This part holds the outer ring of a motor's front ball bearing against a shoulder in the flange. The worst push on it is 490 N along the shaft.

Measure from the bearing's inner face. The ring is 85 mm outside, and its flat land starts at 75 mm. The flange's hub ends 0.3 mm short of that face. Four M5 screws come through the hub from the front, on a 94 mm circle at 90° steps, and reach 5.2 mm past the face. Nobody can reach behind the part with a tool once the rotor is in.

A rotor ring of 73 mm diameter turns on the axis and begins 4 mm behind the face. The rotor's magnets, 96 mm across with their band, turn with it and begin 7 mm behind the face. Round the outside stand flat winding insulators, 51.7 mm from the axis, centred 15° to each side of every screw. The space is dry and reaches about 100 °C. We build 5,000 motors a year.

Since no tool reaches the back, the threads must be in the part itself. A 5 mm plate of S235 gives each M5 screw about six turns of thread, enough for a clamp load of 2 kN a screw. Four screws give 8 kN against the 490 N push.

One die pierces the 76 mm hole and blanks the outline. The four 4.2 mm tapping holes are drilled, since they are narrower than the plate is thick and lie only 3.1 mm from its edge. Then the plate is tapped and zinc plated. The bearing stands 0.3 mm proud of the hub, so the plate bears on the ring and never on the flange. The screws pull 5.5 mm outside the ring's land. That dishes the plate by about 0.1 mm at the screws and bends it with about 190 MPa, under the 235 MPa at which S235 yields.

The 76 mm hole leaves most of the outer ring's land covered and clears the turning 73 mm ring by 1.5 mm all round. The plate's back stays 2 mm from the magnets, and the screws' tips 1.8 mm. The outside is a 94 mm circle with four lobes of 5.2 mm radius at the screws, which leave 2.7 mm of steel round each thread. A full disc out to the lobes' tips, 52.2 mm from the axis, would hit the insulators; the lobes point into the corners where two insulators meet, with about 1 mm to spare.

The model, in FreeCAD:

```python
"""Bearing retainer."""

import FreeCAD as App
import Part
from FreeCAD import Vector
from math import acos, cos, degrees, radians, sin

SHOULDER_D = 76
CAP_PCD = 94
RETAINER_T, RETAINER_D, RETAINER_LOBE_R = 5, 94, 5.2


def polar(r, angle):
    return Vector(r * cos(radians(angle)), r * sin(radians(angle)), 0)


def circle_of(pcd, count, start):
    return [polar(pcd / 2, start + 360 * k / count) for k in range(count)]


RETAINER_HOLES = circle_of(CAP_PCD, 4, 0)


def arc(a, b, c):
    return Part.Arc(a, b, c).toShape()


def fillet_arc(start, end, center, radius):
    middle = center + ((start + end) * 0.5 - center).normalize() * radius
    return arc(start, middle, end)


def retainer_outline():
    rim_r, pitch_r, fillet_r = RETAINER_D / 2, CAP_PCD / 2, 4
    # each fillet's centre, seen from the axis: its distance, and its angle from the lobe
    center_r = rim_r + fillet_r
    reach = RETAINER_LOBE_R + fillet_r
    spread = degrees(acos((pitch_r**2 + center_r**2 - reach**2) / (2 * pitch_r * center_r)))

    edges = []
    for k, lobe in enumerate(RETAINER_HOLES):
        angle = 360 * k / len(RETAINER_HOLES)
        next_angle = 360 * (k + 1) / len(RETAINER_HOLES)
        c1 = polar(center_r, angle - spread)
        c2 = polar(center_r, angle + spread)
        p1 = polar(rim_r, angle - spread)
        p2 = lobe + (c1 - lobe) * (RETAINER_LOBE_R / reach)
        p3 = lobe + (c2 - lobe) * (RETAINER_LOBE_R / reach)
        p4 = polar(rim_r, angle + spread)
        edges += [
            fillet_arc(p1, p2, c1, fillet_r),
            arc(p2, polar(pitch_r + RETAINER_LOBE_R, angle), p3),
            fillet_arc(p3, p4, c2, fillet_r),
            arc(p4, polar(rim_r, (angle + next_angle) / 2), polar(rim_r, next_angle - spread)),
        ]
    return Part.Face(Part.Wire(edges))


def make_retainer():
    """Clamps the front bearing's outer ring against the flange's shoulder, with 2 kN a screw.
    The bearing's inner face lies at z = 5; z = 0 is the plate's back, toward the rotor."""
    part = retainer_outline().extrude(Vector(0, 0, RETAINER_T))
    part = part.cut(Part.makeCylinder(SHOULDER_D / 2, RETAINER_T + 2, Vector(0, 0, -1)))
    for hole in RETAINER_HOLES:
        part = part.cut(Part.makeCylinder(5 / 2, RETAINER_T + 2, hole - Vector(0, 0, 1)))
    return part


result = make_retainer()
Part.show(result)
```
